An encoder's code disc, 38 mm across, turns inside a robot's wrist joint and has to be shielded from the loose wires above it; 9,000 shields are needed a year. The shield rests on three M3 posts, 29 mm from the axis at 60°, 180° and 300°, and in the plane of their tops a 10 mm cable tube turns at the centre, while at 240° a fixed read head, 23 mm wide and 16 to 27 mm from the axis, ends 0.5 mm below that plane with its screw heads standing 2 mm above it and its cable leaving upward. Plugs on the board below begin 24.5 mm from the axis and must pull out with the shield in place, and a 2 mm brake release rod at 90°, 28.5 mm out, must stay within a finger's reach. Three more posts, hexagons 5 mm across flats, screw down through the shield into the first three and carry the joint's cap.

Wires lean on this piece, and the cap's posts clamp its ears against the posts below. Even if each M3 thread pulls with 1 kN, the 13.6 mm² under a hexagon bear only 74 MPa, against a yield of about 190 MPa, so 1 mm 5052-H32 sheet is enough, stamped flat.

A disc with a radius of 23.5 mm covers the code disc by 4.5 mm all round and stops 1 mm short of the plugs, which can then be pulled straight up. The release rod also stays free beyond the edge. Only three ears, 7 mm wide, go further out, to 3.2 mm holes over the posts.

The read head would fit under the plate, but its screws and cable would not. A notch 24 mm wide, open at the edge, starts 15.5 mm from the axis and clears the head by 0.5 mm on three sides. It also lets a technician reach the head's screws with the cover on. The centre hole is 12 mm, which leaves 1 mm round the turning tube.

CAD program (build123d, mm):

```python
"""Small encoder cover."""

import math
from types import SimpleNamespace as Sizes
from build123d import *

COVER = 1
POST_HOLE = 3.2
HEAD_WIDTH = 23
SMALL = Sizes(
    name="Small", r=37.5, port_z=47.3, port_x=47.35, rim_z=72, wall=2.5,
    cap=[(0.5, 36.6, 93, 0.04), (0.6, 36.2, 100.6, 0), (1, 27, 102.4, 0)], crown=104.5, cap_wall=2, label=(28, 78),
    screw=3, bolt_r=31, places=10, twist=15, spigot_r=35.5, keyhole=6.8, hub_r=27, bolt=14, crest_r=36.5, ring_neck=0.5,
    # size 14 strain wave gear
    gear_z=5, spline_top=11.5, race_z=13.5, hat_z=26, gear_top=28.5, pitch_r=18, spline_r=25, race_r=27, gear_r=35,
    spline_bolt_r=22, gear_bolt_r=32, gear_bolts=8, spline_bolts=8, spline_bolt=20, gear_bolt=20, gear_head="ISO7380", counterbore=6,
    # motor, shaft and cable tube
    stator_r=25, stator_z=32.5, stator_top=50.5, end_turn=3.5, gap_r=15, deck=54.5, lead_r=19.3, lead_slot=(9.6, 5.6),
    front=(6802, 15, 24, 5), rear=(6803, 17, 26, 5), steady=(6700, 10, 15, 4), front_z=-0.5, seal=(18, 24),
    rear_boss=Sizes(r=15.2, length=3), snap_ring=Sizes(groove=26.8, width=1.75, thick=1.2), wave=Sizes(width=2.4, strip=0.35, free=1.7, newtons=60),
    shaft_bore=11, cam_d=17, cam_flats=15.4, cam_top=12.5, collar_d=22, rotor_d=19, tail_d=15, tube=(10, 7), nose=5,
    # brake, encoders and board
    brake=(28.5, 90), lobe=8.4, arm_width=5, arm_root=4, shim_d=21, clutch_d=21, disc_spring=Sizes(strip=0.3, free=0.8, pair=0.95, newtons=65), circlip=(14.3, 1),
    magnet_d=30, sensor_r=11.2, disc_r=19, head_angle=-120, plate_r=23.5, board_r=31.3, plug_r=27, riser_r=32.8,
    post_r=29, posts=(60, 180, 300), pad=(16, 5, 26), power_d=1.7, phase_d=1.3, loop=42, lead_angle=13, risers=(-5, -2, -8, -11),
    plugs=[("J1", "Power plug", -1), ("J2", "Power plug", 19),
           ("J3", "Bus plug", -43), ("J4", "Bus plug", -30), ("J5", "Small motor plug", 39), ("J6", "Encoder plug", -120)],
    rated=11, peak=28)


def polar(r, angle, z=0.0):
    return Vector(r * math.cos(math.radians(angle)), r * math.sin(math.radians(angle)), z)


def spin(angle):
    return Rot(0, 0, angle)


def contour(profile):
    """Corners (r, z), (r, z, chamfer) or (r, z, -radius) as points (r, z, radius of the arc that ends there; + is clockwise)."""
    points = []
    for k, (r, z, *edge) in enumerate(profile):
        if not edge:
            points.append((r, z, 0))
            continue
        here = Vector(r, z)
        back, on = ((Vector(*profile[n % len(profile)][:2]) - here).normalized() for n in (k - 1, k + 1))
        leg = edge[0] if edge[0] > 0 else -edge[0] / math.tan(math.radians(back.get_angle(on)) / 2)
        start, end = here + back * leg, here + on * leg
        points += [(start.X, start.Y, 0), (end.X, end.Y, 0 if edge[0] > 0 else math.copysign(edge[0], back.cross(on).Z))]
    return points


def turned(profile):
    """A half section revolved about z."""
    points = contour(profile)
    with BuildPart() as part:
        with BuildSketch(Plane.XZ):
            with BuildLine():
                for start, end in zip(points[-1:] + points, points):
                    if end[2]:
                        RadiusArc(start[:2], end[:2], end[2])
                    else:
                        Line(start[:2], end[:2])
            make_face()
        revolve(axis=Axis.Z)
    return part.part


def bores(*patterns):
    """The room that hole patterns take."""
    rooms = []
    for p in patterns:
        step = [(p.d / 2, p.depth), (p.core / 2, p.depth)] if p.core < p.d else []
        hole = turned([(0, 0), (p.d / 2, 0), *step, (p.core / 2, p.core_depth), (0, p.core_depth)])
        rooms += [Plane(at, z_dir=p.way) * hole for at in p.points]
    return rooms


UP = (0, 0, 1)


def plate(outline, thickness, *holes):
    with BuildPart() as part:
        extrude(outline, amount=thickness, dir=UP)
        for pattern in holes:
            add(bores(pattern), mode=Mode.SUBTRACT)
    return part.part


def head_place(s):
    return spin(s.head_angle) * Pos(s.disc_r, 0, 0)


def eared(r, ears):
    """A disc with a round ear at each (radius, angle, width)."""
    with BuildSketch() as sketch:
        Circle(r)
        for at, angle, width in ears:
            with Locations(spin(angle) * Pos(at - 8, 0)):
                SlotCenterToCenter(16, width)
        fillet([v for v in sketch.vertices() if abs(math.hypot(v.X, v.Y) - r) < 0.01 and abs(v.Y) > 0.01], 2)
    return sketch.sketch


def encoder_cover_outline(s):
    with BuildSketch() as sketch:
        add(eared(s.plate_r, [(s.post_r, a, 7) for a in s.posts]))
        with Locations(head_place(s) * Pos(-3.5, 0)):
            RectangleRounded(20, HEAD_WIDTH + 1, 1.5, align=(Align.MIN, Align.CENTER), mode=Mode.SUBTRACT)
        Circle(s.tube[0] / 2 + 1, mode=Mode.SUBTRACT)
        with Locations([polar(s.post_r, a) for a in s.posts]):
            Circle(POST_HOLE / 2, mode=Mode.SUBTRACT)
    return sketch.sketch


result = plate(encoder_cover_outline(SMALL), COVER)
```
